A toy car's body needs a cockpit roof that stands out from the shell round it. It lies in a 1.2 mm deep recess in the shell's crown. Measured from the middle of the cross pivot line, the recess is 22.4 mm wide at 52.8 ahead, 30.8 wide at 26.8 ahead and 29 wide at 8.2 behind, with a V cut into its rear edge.

The recess floor is open in the middle, up to 26.8 mm across. Beside the opening are four slots, 5.1 mm long and 2.8 wide, with their outer edges 13 to each side and 44 ahead, closing in toward the nose by 10 degrees, and 13.8 to each side and 6 ahead, straight; the shell's undersides there lie 10 and 15 mm above the pivot line. A 5.2 mm square button rises through the roof 46.6 ahead, its top 19.5 up and sloping 18 degrees. A child may lean on the roof with 100 N. We build 100,000 a year.

A separate moulding lets the cockpit be sprayed silver without masking the body. It is ABS, which takes paint and is springy enough for snap tabs.

Four tabs, 4.5 mm wide and 1.1 thick, go through the shell's slots, and their barbs catch about 0.5 mm under it, so no screw shows. The outline stays between 0.1 and 0.4 mm inside the recess, and a little more at its two rounded front corners.

The roof follows the crown. At its front it stands 0.2 mm proud; the main panel behind stands 0.8 mm proud, and its front edges slope 30 degrees from upright. That makes the panel about 2 mm thick just where the recess floor is open and a hand has nothing under it, but only 1.4 mm along the two slanting grooves that run across it from the V to the sides. The 100 N push there is still to be tested.

Round the button is a sloping dish about 7.5 mm wide at its mouth. The button stays about 1 mm above the roof when pressed, so a fingertip can press it home. The hole leaves at least 0.3 mm on each side of the button.

The part in CadQuery (millimetres):

```python
"""Canopy."""

import math
import cadquery as cq

DRAFT, FINE_DRAFT = 1.0, 0.6
PLAY = 0.15  # between moulded pieces that stand still
RUN = 0.2  # on the diameter, or endwise, between pieces that run
S = "smooth"  # an outline passes through such a point without a corner
CABIN_Y = (-64.4, -62, -58, -52.7, -44, -35, -27, -18, -8, 2, 12, 22)
CABIN_NOSE = -65.3
CABIN_TAIL = 30
CABIN = {
    0: (5.0, 9.8, 12.7, 15.0, 18.1, 20.9, 22.8, 24.4, 25.0, 24.4, 22.6, 18.6),
    6: (4.9, 9.5, 12.4, 14.6, 17.8, 20.6, 22.6, 24.2, 24.9, 24.2, 22.3, 18.3),
    12: (4.6, 8.6, 11.3, 13.5, 16.7, 19.5, 21.6, 23.4, 24.3, 23.6, 21.4, 17.4),
    18: (4.0, 7.2, 9.8, 12.2, 15.3, 18.0, 19.9, 21.8, 22.7, 21.9, 19.4, 15.8),
    24: (3.0, 5.3, 7.6, 10.0, 13.0, 15.6, 17.4, 18.5, 18.7, 18.1, 16.4, 13.4),
}
CANOPY = [(11.2, -52.8), (12.75, -43.8, S), (14.3, -35.4, S), (15.4, -26.8), (14.5, -18.6, S), (13.7, -11.6, S), (13.6, -2.3, S),
          (14.5, 8.2), (10.5, 4.8, S), (6.5, 0.2, S), (3.2, -5.8, S), (1.0, -12.6)]
CANOPY_PANEL = [(10.5, -40.7), (26, -16.4), (26, 20)]
CANOPY_GROOVE = [(16, -19.8), (16.3, -19), (0.9, -11.2), (0.6, -12)]
CANOPY_DEPTH, CANOPY_PROUD, PANEL_PROUD, PANEL_BEVEL, CANOPY_CORNER = 1.2, 0.2, 0.8, 30, 1.2
CANOPY_TABS = [(12.85, -44, -10, 10), (13.65, -6, 0, 15)]  # x, y, angle, height of the catch
TAB_WIDTH, TAB_THICK, BARB = 4.5, 1.1, 0.7
BUTTON_Y, BUTTON, BUTTON_TOP, BUTTON_TILT = -46.6, 5.2, 19.5, 18
BUTTON_DISH = (7.6, 7.8)


def lean(height, angle=DRAFT):
    return abs(height) * math.tan(math.radians(angle))


def both_sides(half):
    """A whole plan from its left half, which runs from the nose to the tail."""
    return [*half, *[(-p[0], *p[1:]) for p in reversed(half)]]


def rectangle(x0, x1, y0, y1):
    return [(x0, y0), (x1, y0), (x1, y1), (x0, y1)]


def outline(points, z, grow=0.0):
    """A counter-clockwise plan at the height z, moved outward by grow."""
    flat, spots = [cq.Vector(p[0], p[1], z) for p in points], []
    for a, b, c in zip(flat[-1:] + flat, flat, flat[1:] + flat[:1]):
        m, n = ((q - p).normalized().cross(cq.Vector(0, 0, 1)) for p, q in ((a, b), (b, c)))
        spots.append(b + (m + n) * (grow / max(1 + m.dot(n), 0.4)))
    corners, edges = [k for k, p in enumerate(points) if len(p) == 2], []
    for i, j in zip(corners, corners[1:] + [corners[0] + len(points)]):
        run = [spots[k % len(spots)] for k in range(i, j + 1)]
        edges.append(cq.Edge.makeLine(*run) if len(run) == 2 else cq.Edge.makeSpline(run))
    return cq.Wire.assembleEdges(edges)


def block(points, z0, z1, grow=0.0, draft=DRAFT):
    """A plan drawn from z0 to z1; it narrows toward z1 by the draft."""
    wires = [outline(points, z0, grow), outline(points, z1, grow - lean(z1 - z0, draft))]
    return cq.Workplane(obj=cq.Solid.makeLoft(wires, True))


def side_view(x, points, inset=0.0, like=None):
    """A side view at x, moved inward by inset and closed 2 mm below the pivot line."""
    raw = [cq.Vector(x, y, z or -2) for y, z in points]
    up, down = (cq.Vector(0, lean(1, 2.5), way).normalized() for way in (1, -1))
    ways = [up, *[(b - a).normalized() + (c - b).normalized() for a, b, c in zip(raw, raw[1:], raw[2:])], down]
    spots = [p + way.normalized().cross(cq.Vector(1, 0, 0)) * inset for p, way in zip(raw, ways)]
    spots[0], spots[-1] = (cq.Vector(x, p.y, -2) for p in (spots[0], spots[-1]))
    guide, steps = [cq.Vector(y, z or -2, 0) for y, z in like or points], [0.0]
    for a, b in zip(guide, guide[1:]):
        steps.append(steps[-1] + (b - a).Length)
    top = cq.Edge.makeSpline(spots, tangents=[up, down], parameters=steps, scale=False)
    return cq.Wire.assembleEdges([top, cq.Edge.makeLine(spots[-1], spots[0])])


def cabin(inset):
    rows = {x: [(CABIN_NOSE, 0), *zip(CABIN_Y, heights), (CABIN_TAIL, 0)] for x, heights in CABIN.items()}
    stations = sorted({s * x for x in rows for s in (-1, 1)})
    wires = [side_view(x, rows[abs(x)], inset * (1 + abs(x) / 200), rows[12]) for x in stations]
    return cq.Workplane(obj=cq.Solid.makeLoft(wires))


def rounded(width, height, corner):
    return cq.Sketch().rect(width, height).vertices().fillet(corner)


def at_tabs():
    """Places of the canopy's tabs, x pointing outward, z = 0 at the catch."""
    return [cq.Location((s * x, y, z), (0, 0, angle if s > 0 else 180 - angle)) for x, y, angle, z in CANOPY_TABS for s in (-1, 1)]


panel = cabin(-PANEL_PROUD).intersect(block(both_sides(CANOPY_PANEL), 16, 27, 2, PANEL_BEVEL))
front = cabin(-CANOPY_PROUD).intersect(block(rectangle(-18, 18, -56, -25), 4, 30))
plan = (
    block(both_sides(CANOPY), 10, 30, -PLAY, FINE_DRAFT)
    .edges()
    .filter(lambda e: e.Center().y < -50 and e.BoundingBox().zlen > 10)
    .fillet(CANOPY_CORNER)
)
canopy = panel.union(front).intersect(plan).cut(cabin(CANOPY_DEPTH - 0.02))
groove = block(CANOPY_GROOVE, 18, 30, -0.1, -2).cut(cabin(-0.2))
canopy = canopy.cut(groove).cut(groove.mirror("YZ"))

# The button stands in a dish
dish = (
    cq.Workplane(cq.Plane((0, BUTTON_Y, BUTTON_TOP - 2.1), (1, 0, 0), (0, -lean(1, BUTTON_TILT), 1)))
    .placeSketch(
        rounded(BUTTON + 0.3, BUTTON + 0.7, 1.2).moved(cq.Location((0, 0, -1.9))),
        rounded(*BUTTON_DISH, 2.2).moved(cq.Location((0, 0, 0.4))),
    )
    .loft(ruled=True)
)
opening = (
    cq.Workplane("XY", origin=(0, BUTTON_Y, 12))
    .placeSketch(rounded(BUTTON + 3 * RUN, BUTTON + 3 * RUN, 1.3))
    .extrude(10, taper=-DRAFT)
)
canopy = canopy.cut(dish).cut(opening)

# Snap tabs
hook = [(-TAB_THICK - 0.15, -2.4), (-0.25, -2.4), (BARB, -0.8), (BARB, -PLAY), (-0.15, -PLAY), (-0.3, 9), (-TAB_THICK - 0.35, 9)]
tab = cq.Workplane("XZ").polyline(hook).close().extrude(TAB_WIDTH / 2, both=True).val()
inside = cabin(0.3)
for place in at_tabs():
    canopy = canopy.union(cq.Workplane(obj=tab.moved(place)).intersect(inside))

result = canopy
```
